- The board that a pilot stands against at take-off and lies on, face down, in cruise.
- Datum: craft's centre line; y across, z up, x away from the pilot.
- Four posts meet its back at y = ±165, z = 70 and 490, with an M6 screw each.
- Three cushions, 300 × 240, lie on it at z = -230, 260 and 560.
- Belt anchors, M8: shoulders (±105, 712), crotch (0, 110), hips at the sides at z = 270.
- Four cross rails, up to 352 long, lie behind it; two of them back the shoulder and crotch anchors.
- Loads: 3,000 N spread over it at 3 g; 2,200 N at each anchor, toward the pilot, at 9 g.
- Its screws must be reachable from the pilot's side.
- Six a year.

A flat sheet this long would fold between the posts, so it becomes a channel: 2 mm 5052-H32, 360 wide and 1,095 high, with 42 mm flanges turned away from the pilot. The flanges also take the hip anchors. It is one laser blank with two bends. Eight 125 mm windows lighten it.

At 3 g the part below the lower posts bends most. An even 2.74 N/mm over 420 mm makes 242 N m, and over about 2,060 mm³ that is 117 MPa. The sheet yields at about 190, but at less beside the rails' welds, one of which lies 20 mm away, so this is to be tested.

On its four posts alone it doesn't meet 9 g. The shoulder belts pull with 4,400 N, 222 mm above the upper posts. That is 977 N m on a similar section, far past yield, and the support folds there. The rails spread the load at the anchors but don't stiffen the channel lengthwise. The shoulder belts need their own path to the frame, and so do the hip belts. With the shoulders' pull gone, the hips' 4,400 N, 200 mm above the lower posts and 220 mm below the upper ones, make 461 N m. Over about 1,700 mm³ at the windows and hip holes that is 271 MPa, again past yield.

So the frame's designer is asked for two more cross beams of 6061-T6 tube, 760 long between the hoops, each with two welded posts. The shoulder beam is 60 × 40 × 3, at z = 712. Its posts, 16 thick at y = ±105, end on the back of the anchor rail, and the shoulder bolts run through support and rail into their M8 threads. The hip beam is 50 × 30 × 4, at z = 270. Its posts are 12 mm plates that lie against the insides of the flanges, and the hip bolts screw into them from the sides, without nuts. The support's anchor holes serve for both as they are. The belts bend the beams with 605 and 458 N m, which is 85 and 91 MPa; beside a weld this alloy yields at about 105.

The beams give a little, so the support keeps a share: less than a tenth of the shoulders' pull, and less than half of the hips'. Half the hips' pull makes 231 N m and the crotch strap adds 46, together 163 MPa at the windows, within yield. Beams and posts weigh about 2.7 kg, and the upper beam takes a 60 mm strip of the view through the canopy. The avionics tray's designer is asked for a slot for each hip post, and to lead the cables round it. The model still lacks these beams, and without them the support doesn't meet 9 g.

The part in CadQuery (millimetres):

```python
"""Body support. Its back lies on the posts at x = 0, and its flanges point away from the pilot."""

import cadquery as cq

M8_HOLE = 8.5
M6_HOLE = 6.6
TRAY_BEAM_Z = (70, 490)
POST_SPAN = 165
SUPPORT_T, SUPPORT_HALF, SUPPORT_Z, SUPPORT_FLANGE = 2, 180, (-350, 745), 42
SUPPORT_WINDOW = 125
SUPPORT_WINDOW_Z = (-130, 20, 265, 535)
HIP_Z = 270  # hip and shoulder bolts are to run on into posts that the frame still lacks
SHOULDER_AT = (105, 712)
CROTCH_AT = (0, 110)
ANCHOR_EDGE = 20
SIDES = (1, -1)  # left, right


def channel(width, flange, thickness, length):
    """A channel along z: the back's outer face on x = 0, the flanges toward +x."""
    inside = (
        cq.Workplane("XY", origin=(thickness, 0, 0))
        .box(flange - thickness, width - 2 * thickness, length, centered=(False, True, False))
        .edges("|Z and <X")
        .fillet(thickness)
    )
    return (
        cq.Workplane("XY")
        .box(flange, width, length, centered=(False, True, False))
        .edges("|Z and <X")
        .fillet(2 * thickness)
        .cut(inside)
    )


SUPPORT_SCREWS = [(k * POST_SPAN, z) for k in SIDES for z in TRAY_BEAM_Z]
SUPPORT_WINDOWS = [(k * 80, z) for k in SIDES for z in SUPPORT_WINDOW_Z]
FACE_ANCHORS = [(k * SHOULDER_AT[0], SHOULDER_AT[1]) for k in SIDES] + [CROTCH_AT]
ANCHOR_X = SUPPORT_FLANGE - SUPPORT_T - ANCHOR_EDGE

support = channel(
    2 * SUPPORT_HALF, SUPPORT_FLANGE, SUPPORT_T, SUPPORT_Z[1] - SUPPORT_Z[0]
).translate((-SUPPORT_T, 0, SUPPORT_Z[0]))

back_holes = (
    cq.Workplane("YZ")
    .pushPoints(SUPPORT_SCREWS)
    .circle(M6_HOLE / 2)
    .pushPoints(FACE_ANCHORS)
    .circle(M8_HOLE / 2)
    .pushPoints(SUPPORT_WINDOWS)
    .circle(SUPPORT_WINDOW / 2)
    .extrude(-SUPPORT_T)
)
hip_holes = (
    cq.Workplane("XZ", origin=(ANCHOR_X, 0, HIP_Z))
    .circle(M8_HOLE / 2)
    .extrude(1.5 * SUPPORT_HALF, both=True)
)

result = support.cut(back_holes).cut(hip_holes)
```
